This is the core of a small servo's case: gears above, motor and electrics below. Datum: output axis, y toward the motor, z from the case's underside at the output end (it steps lower under the motor). 30,000 a year.

- Covers: meet it at z 5.1 and 17.6, outline 19.6 x 35.8 mm from y -8.8.
- Output bearing: bore 5, z 11.3 to 13.3, 72 N from the teeth at the peak 0.49 N m. The wheel's foot is at z 9.7.
- Gear pins, placed within 0.04 mm: 1.0 mm at (2.91, 19.21), 1.2 at (-2.49, 14.68), 1.5 at (2.46, 9.18). Gear feet at z 13.4, 15.35 and 9.7.
- Motor: 12 x 10 mm flat-sided can, 4 mm nose, face at z 11.6, axis (-3.43, 18.54), M1.6 screw from above at (-3.43, 23.04).
- Angle sensor: 10 mm round, on the axis, top at z 8.4, screw at (-3.93, 8.43).
- Board: top at z 3.9, held at (6.4, 13.2) and (-7, 9).
- Case screws: 1.4 mm, x ±7.85, y -5.6 and 25.
- A 24° lug under the wheel must stop at 154° each way.

Everything here hangs on one floor between gears and electrics, so I mould the piece in PA6-GF30 and core it from both sides of a deck. The deck is 0.8 mm thick over the motor. Under the output wheel it drops into a pit with its floor at z 9.4, 0.3 mm below the teeth, and there it is 1.0 mm thick.

A hollow boss carries the bearing's inner ring and lets the sensor's shaft through. The stop block beside it is 28° wide with radial flanks: 180 - 12 - 14 = 154° each way.

The motor's nose sits in a pilot with 0.02 mm play. A pocket 4 mm deep holds the can's flats and takes its reaction torque. Pin sockets are blind. They and the pilot come off mould inserts that can be corrected, because 0.04 mm is a tight zone for a moulding.

Posts tied to the walls by ribs reach down to the board. Stepped lips, 0.6 mm high, locate both covers.

The part in build123d (millimetres):

```python
"""Middle case."""

import math
from collections import namedtuple
from build123d import *

def polar(radius, degrees, about=(0, 0)):
    return about[0] + radius * math.cos(math.radians(degrees)), about[1] + radius * math.sin(math.radians(degrees))


LENGTH = 35.8
WIDTH = 19.6
NEAR_Y = -8.8  # output end of the case, from the output axis
FAR_Y = NEAR_Y + LENGTH
NEAR_R = 4.5
FAR_R = 2.0
BOTTOM_H, MIDDLE_H, TOP_H = 5.1, 12.5, 4.6
SEAM_Z = BOTTOM_H + MIDDLE_H
TOP_Z = SEAM_Z + TOP_H
WALL, SKIN, RIB = 1.1, 0.8, 0.8  # side walls; roof, floor and deck; ribs
ROOM_R, FLOOR_R = 0.4, 0.25  # inside corners
DRAFT, SHUT_DRAFT = 0.5, 4.0
LIP_INSET = 0.55
LIP_H = 0.6
LIP_GAP = 0.1
Screw = namedtuple("Screw", "d pitch length head_d head_h")
CASE_SCREW = Screw(1.4, 0.45, 20, 2.1, 0.9)
MOTOR_SCREW = Screw(1.6, 0.35, 2.5, 2.4, 0.6)
SENSOR_SCREW = CASE_SCREW._replace(length=4)  # one for the sensor, one for the board
PILOT, TIP_ROOM, SCREW_PLAY = 0.8, 0.5, 0.15  # pilot hole as a share of the thread; room under the tip; in a plain hole
SCREW_SPAN = 15.7
SCREW_NEAR_Y = -5.6
SCREW_FAR_Y = 25.0
SCREWS = [(side * SCREW_SPAN / 2, y) for y in (SCREW_NEAR_Y, SCREW_FAR_Y) for side in (-1, 1)]
COLUMN_R = 1.6
Stage = namedtuple("Stage", "module pinion wheel face pressure_angle pinion_tip wheel_tip thickness pinion_root_gap")
STAGE_1 = Stage(0.25, 9, 42, 1.5, 20, 1.4, 0.55, 1.93, 0.08)
STAGE_2 = Stage(0.3, 9, 38, 2.0, 20, 1.4, 0.55, 1.93, 0.09)
STAGE_3 = Stage(0.4, 9, 28, 2.9, 25, 1.15, 0.8, 1.7, 0.08)
STAGE_4 = Stage(0.5, 9, 29, 5.2, 20, 1.25, 0.55, 1.7, 0.16)


def centres(stage):
    return stage.module * (stage.pinion + stage.wheel) / 2


TO_THIRD, TO_SECOND, TO_FIRST, TO_MOTOR = 75, 132, 40, 186
THIRD_AT = polar(centres(STAGE_4), TO_THIRD)
SECOND_AT = polar(centres(STAGE_3), TO_SECOND, THIRD_AT)
FIRST_AT = polar(centres(STAGE_2), TO_FIRST, SECOND_AT)
MOTOR_AT = polar(centres(STAGE_1), TO_MOTOR, FIRST_AT)
END_PLAY, GEAR_GAP, TIP_GAP = 0.2, 0.45, 0.3  # a gear's float; between gears that overlap; between teeth and case
Bearing = namedtuple("Bearing", "name bore d width")
LOWER_BEARING, UPPER_BEARING = Bearing("MR85", 5, 8, 2), Bearing("MR106", 6, 10, 2.5)
BEARING_RING = 0.4
SEAT_WALL = 0.9
WHEEL_ROOM_R = 7.85
LEAD_IN = 0.3
CUP_R, CUP_H = 5.3, 1.6  # hollow under the wheel, for the stops
BLOCK_ANGLE = 28
PEDESTAL_R = 3.8
CEILING = TOP_Z - SKIN
UPPER_BEARING_Z = CEILING - END_PLAY - UPPER_BEARING.width
THIRD_TOP = UPPER_BEARING_Z - GEAR_GAP
THIRD_WHEEL_Z = THIRD_TOP - STAGE_3.face
OUTPUT_Z = THIRD_WHEEL_Z - GEAR_GAP - STAGE_4.face  # the third gear's foot too
LOWER_BEARING_Z = OUTPUT_Z + CUP_H
SECOND_Z = THIRD_WHEEL_Z
SECOND_WHEEL_Z = THIRD_TOP + GEAR_GAP
SECOND_TOP = SECOND_WHEEL_Z + STAGE_2.face
FIRST_Z = THIRD_WHEEL_Z - GEAR_GAP - STAGE_1.face
FIRST_TOP = SECOND_TOP + GEAR_GAP - END_PLAY
DISH_H = 1.0
Pin = namedtuple("Pin", "at d length boss_r foot head")
FIRST_PIN = Pin(FIRST_AT, 1.0, 12, 1.3, FIRST_Z, FIRST_TOP)
SECOND_PIN = Pin(SECOND_AT, 1.2, 10, 1.3, SECOND_Z, SECOND_TOP - DISH_H)
THIRD_PIN = Pin(THIRD_AT, 1.5, 16, 1.6, OUTPUT_Z, THIRD_TOP - DISH_H)
PINS = (FIRST_PIN, SECOND_PIN, THIRD_PIN)
PIN_LEAD = 0.15
PIN_FLOAT = 0.1
PIN_TOP_Z = 22.6
DECK_Z = 11.6  # its underside
DECK_TOP = DECK_Z + SKIN
PIT_Z, PIT_T, PIT_BAY_R = OUTPUT_Z - TIP_GAP, 1.0, 3.7
PIT_UNDER = PIT_Z - PIT_T
MOTOR_D = 12.0
MOTOR_FLATS = 10.0
MOTOR_NOSE_D = 4.0
MOTOR_HOLES = 9.0
POCKET_H, POCKET_REACH, SEAT_PLAY, NOSE_PLAY = 4.0, 3.0, 0.05, 0.02
MOTOR_SCREW_AT = polar(MOTOR_HOLES / 2, 90, MOTOR_AT)  # the can's other hole lies under the second pin's post
MOTOR_FLAT_X = MOTOR_AT[0] + MOTOR_FLATS / 2
POT_D = 10.0
POT_SEAT_H = 1.0
POT_SHAFT_D = 2.5
POT_SHAFT_ROOM = 0.2
POT_TAB_T, POT_TAB_W, POT_TAB_R, POT_TAB_ANGLE = 0.5, 2.8, 9.3, 115
POT_TAB = polar(POT_TAB_R, POT_TAB_ANGLE)
BOARD_T = 0.8
BOARD_Z = 3.1
BOARD_TOP = BOARD_Z + BOARD_T
BOARD_SCREW_AT, BOARD_PEG_AT = (6.4, 13.2), (-7.0, 9.0)
PEG_D = 1.4
PEG_H = 1.3
LEDGE_X = 7.9
LEDGE_YS = (-2.4, 10.1)
UP = (Align.CENTER, Align.CENTER, Align.MIN)
DOWN = (Align.CENTER, Align.CENTER, Align.MAX)
BEYOND = 12  # a cutter's run past the piece


def level(z):
    return Plane.XY.offset(z)


def slope(height, angle=DRAFT):
    return height * math.tan(math.radians(angle))


def case_outline(inset=0.0):
    with BuildSketch() as outline:
        with Locations((0, (NEAR_Y + FAR_Y) / 2)):
            Rectangle(WIDTH - 2 * inset, LENGTH - 2 * inset)
        fillet(outline.vertices().group_by(Axis.Y)[0], NEAR_R - inset)
        fillet(outline.vertices().group_by(Axis.Y)[-1], FAR_R - inset)
    return outline.sketch


def corner_blocks(radius, screws=SCREWS):
    """The case's corners, rounded about their screws."""
    reach = BEYOND / 2 - radius
    with BuildSketch() as blocks:
        with Locations([(x + math.copysign(reach, x), y + math.copysign(reach, y)) for x, y in screws]):
            RectangleRounded(BEYOND, BEYOND, radius)
    return blocks.sketch


def room_outline(inset=WALL, column=COLUMN_R, rounded=True):
    """The inside of the case, between the screw columns."""
    outline, blocks = case_outline(inset), corner_blocks(column)
    with BuildSketch() as room:
        add(outline)
        add(blocks, mode=Mode.SUBTRACT)
        if rounded:
            Circle(WHEEL_ROOM_R)
            offset(amount=-ROOM_R)
            offset(amount=ROOM_R)
    return room.sketch


def motor_outline(grow=0.0):
    with BuildSketch() as can:
        Circle(MOTOR_D / 2 + grow)
        Rectangle(MOTOR_FLATS + 2 * grow, MOTOR_D + BEYOND, mode=Mode.INTERSECT)
    return can.sketch


def pit_outline(grow=0.0):
    with BuildSketch() as pit:
        with Locations((0, WHEEL_ROOM_R + grow)):
            Rectangle(2 * WIDTH, LENGTH, align=(Align.CENTER, Align.MAX))
        with Locations(THIRD_AT):
            Circle(PIT_BAY_R + grow)
        fillet(pit.vertices().filter_by_position(Axis.X, -WIDTH / 2, WIDTH / 2), WALL + ROOM_R - grow)
    return pit.sketch


def rib_outline(start, end):
    with BuildSketch() as rib:
        SlotCenterPoint((Vector(start) + Vector(end)) / 2, end, RIB)
    return rib.sketch


def to_wall(place, side):
    """A rib's end, within the side wall."""
    return side * (WIDTH / 2 - WALL), place[1]


def sector_outline(inner_r, outer_r, middle, angle):
    with BuildSketch() as sector:
        Polygon((0, 0), polar(2 * outer_r, middle - angle / 2), polar(2 * outer_r, middle + angle / 2), align=None)
        Circle(outer_r, mode=Mode.INTERSECT)
        Circle(inner_r, mode=Mode.SUBTRACT)
    return sector.sketch


rim_z, screw_boss_r = BOTTOM_H - LIP_H, SENSOR_SCREW.d
with BuildPart() as middle:
    extrude(level(BOTTOM_H) * case_outline(), MIDDLE_H, taper=DRAFT)
    lip = room_outline(LIP_INSET, COLUMN_R + LIP_GAP, False)
    extrude(level(SEAM_Z) * lip, LIP_H, taper=SHUT_DRAFT)
    extrude(level(BOTTOM_H) * lip, -LIP_H, taper=SHUT_DRAFT)

    # Gear room over the deck and its pit, and the room under them
    with BuildPart(mode=Mode.SUBTRACT) as room:
        extrude(level(SEAM_Z + LIP_H) * room_outline(), PIT_Z - SEAM_Z - LIP_H, taper=DRAFT)
        fillet(room.edges().group_by(Axis.Z)[0], FLOOR_R)
        with BuildPart(mode=Mode.SUBTRACT):
            extrude(level(DECK_TOP) * case_outline(), PIT_Z - DECK_TOP)
            extrude(level(DECK_TOP) * pit_outline(), PIT_Z - DECK_TOP, taper=DRAFT, mode=Mode.SUBTRACT)
    with BuildPart(mode=Mode.SUBTRACT) as room:
        extrude(level(rim_z) * room_outline(), DECK_Z - rim_z, taper=DRAFT)
        fillet(room.edges().group_by(Axis.Z)[-1], FLOOR_R)
        extrude(level(DECK_Z) * pit_outline(SEAT_WALL), PIT_UNDER - DECK_Z, taper=DRAFT, mode=Mode.SUBTRACT)

    # Motor pocket, open toward the far end, and its rib
    pocket = Pos(*MOTOR_AT, DECK_Z)
    with BuildSketch(level(DECK_Z)):
        add(Pos(*MOTOR_AT) * motor_outline(SEAT_PLAY + SEAT_WALL))
        add(case_outline(WALL / 2), mode=Mode.INTERSECT)
        with Locations((0, MOTOR_AT[1] + POCKET_REACH)):
            Rectangle(WIDTH, BEYOND, align=(Align.CENTER, Align.MIN), mode=Mode.SUBTRACT)
    extrude(amount=-POCKET_H, taper=DRAFT)
    extrude(level(DECK_Z - POCKET_H + LIP_H) * rib_outline((MOTOR_FLAT_X, FIRST_AT[1]), to_wall(FIRST_AT, 1)), POCKET_H - LIP_H, taper=-DRAFT)

    # Pin bosses; the second is a post with two ribs, chamfered where the third wheel passes
    for pin, floor, under in ((FIRST_PIN, DECK_TOP, DECK_Z), (THIRD_PIN, PIT_Z, PIT_UNDER)):
        boss_z = PIN_TOP_Z - pin.length - PIN_FLOAT - SKIN
        with Locations((*pin.at, floor)):
            Cone(pin.boss_r + slope(pin.foot - floor), pin.boss_r, pin.foot - floor, align=UP)
        with Locations((*pin.at, boss_z)):
            Cone(pin.boss_r, pin.boss_r + slope(under - boss_z), under - boss_z, align=UP)
    with BuildPart() as post:
        post_h = SECOND_Z - DECK_TOP
        with Locations((*SECOND_AT, DECK_TOP)):
            Cone(SECOND_PIN.boss_r + slope(post_h), SECOND_PIN.boss_r, post_h, rotation=(0, 0, 180), align=UP)
        chamfer(post.edges().group_by(Axis.Z)[-1], END_PLAY)
        for end in (to_wall(SECOND_AT, -1), (SECOND_AT[0], POT_TAB[1] + screw_boss_r + RIB)):
            extrude(level(SECOND_Z - GEAR_GAP) * rib_outline(SECOND_AT, end), GEAR_GAP - post_h, taper=-DRAFT)
    for pin in PINS:
        with Locations((*pin.at, pin.foot)):
            Cylinder(pin.d / 2, pin.foot - PIN_TOP_Z + pin.length + PIN_FLOAT, align=DOWN, mode=Mode.SUBTRACT)
            Cone(pin.d / 2, pin.d / 2 + PIN_LEAD, PIN_LEAD, align=DOWN, mode=Mode.SUBTRACT)

    # The motor's room, pilot and screw hole
    nose_r = (MOTOR_NOSE_D + NOSE_PLAY) / 2
    extrude(pocket * motor_outline(SEAT_PLAY), -POCKET_H, taper=-DRAFT, mode=Mode.SUBTRACT)
    with Locations(pocket):
        Cylinder(nose_r, SKIN, align=UP, mode=Mode.SUBTRACT)
        Cone(nose_r + PIN_LEAD, nose_r, PIN_LEAD, align=UP, mode=Mode.SUBTRACT)
    with Locations((*MOTOR_SCREW_AT, DECK_Z)):
        Cylinder((MOTOR_SCREW.d + SCREW_PLAY) / 2, SKIN, align=UP, mode=Mode.SUBTRACT)

    # Boss of the lower bearing, on a pedestal that carries the stop block
    with BuildSketch(Plane.XZ):
        seat_r, crown, pedestal_z = LOWER_BEARING.bore / 2, LOWER_BEARING_Z + LOWER_BEARING.width, LOWER_BEARING_Z - TIP_GAP
        Polygon((0, PIT_Z), (PEDESTAL_R, PIT_Z), (PEDESTAL_R - slope(pedestal_z - PIT_Z), pedestal_z), (seat_r + BEARING_RING, pedestal_z),
                (seat_r + BEARING_RING, LOWER_BEARING_Z), (seat_r, LOWER_BEARING_Z), (seat_r, crown - LEAD_IN), (seat_r - LEAD_IN, crown), (0, crown), align=None)
    revolve(axis=Axis.Z)
    extrude(level(PIT_Z) * sector_outline(seat_r, CUP_R - END_PLAY, -90, BLOCK_ANGLE), pedestal_z - PIT_Z)
    with Locations((0, 0, PIT_UNDER)):
        bore_r = POT_SHAFT_D / 2 + POT_SHAFT_ROOM
        Cone(bore_r + slope(crown - PIT_UNDER), bore_r, crown - PIT_UNDER, align=UP, mode=Mode.SUBTRACT)
        Cone(bore_r + 2 * LEAD_IN, bore_r, 2 * LEAD_IN, align=UP, mode=Mode.SUBTRACT)

    # Sensor seat, open for its tab, and the boss of its screw
    with BuildPart():
        with Locations((0, 0, PIT_UNDER - POT_SEAT_H)):
            Cylinder(POT_D / 2 + WALL, POT_SEAT_H, align=UP)
            Cylinder(POT_D / 2 + SEAT_PLAY, POT_SEAT_H, align=UP, mode=Mode.SUBTRACT)
            Cone(POT_D / 2 + LEAD_IN, POT_D / 2, LEAD_IN, align=UP, mode=Mode.SUBTRACT)
            Box(POT_TAB_R, POT_TAB_W + 2 * END_PLAY, POT_SEAT_H, rotation=(0, 0, POT_TAB_ANGLE), align=(Align.MIN, Align.CENTER, Align.MIN), mode=Mode.SUBTRACT)
    with Locations((*POT_TAB, PIT_UNDER)):
        pilot_h = SENSOR_SCREW.length - POT_TAB_T + TIP_ROOM
        Cone(screw_boss_r, screw_boss_r + slope(DECK_Z - PIT_UNDER), DECK_Z - PIT_UNDER, align=UP)
    with Locations((*POT_TAB, PIT_Z)):
        boss_h = PIT_UNDER + pilot_h + SKIN - PIT_Z
        Cone(screw_boss_r, screw_boss_r - slope(boss_h), boss_h, align=UP)

    # Posts for the board's screw and peg, and two over its near end, each tied to the wall
    posts = [(BOARD_SCREW_AT, screw_boss_r, DECK_Z), (BOARD_PEG_AT, PEG_D / 2 + LEAD_IN, DECK_Z)]
    posts += [((side * LEDGE_X, LEDGE_YS[0]), WALL / 2, PIT_UNDER) for side in (-1, 1)]
    for place, radius, top in posts:
        side = math.copysign(1, place[0])
        with Locations((*place, BOARD_TOP)):
            Cone(radius, radius + slope(top - BOARD_TOP), top - BOARD_TOP, rotation=(0, 0, 90 - 90 * side), align=UP)
        extrude(level(BOTTOM_H) * rib_outline(place, to_wall(place, side)), top - BOTTOM_H, taper=-DRAFT)
    with BuildPart() as peg:
        with Locations((*BOARD_PEG_AT, BOARD_TOP)):
            Cylinder(PEG_D / 2, PEG_H, align=DOWN)
        chamfer(peg.edges().group_by(Axis.Z)[0], LEAD_IN)
    with Locations((*POT_TAB, PIT_UNDER), (*BOARD_SCREW_AT, BOARD_TOP)):
        Cylinder(PILOT * SENSOR_SCREW.d / 2, pilot_h, align=UP, mode=Mode.SUBTRACT)
        Cone(SENSOR_SCREW.d / 2, PILOT * SENSOR_SCREW.d / 2, PIN_LEAD, align=UP, mode=Mode.SUBTRACT)

    # Screw holes, cored from both ends
    hole_r = (CASE_SCREW.d + SCREW_PLAY) / 2
    with Locations([(x, y, DECK_Z) for x, y in SCREWS]):
        Cone(hole_r, hole_r + slope(SEAM_Z - DECK_Z), SEAM_Z - DECK_Z, align=UP, mode=Mode.SUBTRACT)
        Cone(hole_r + slope(DECK_Z - BOTTOM_H), hole_r, DECK_Z - BOTTOM_H, align=DOWN, mode=Mode.SUBTRACT)

result = middle.part
```
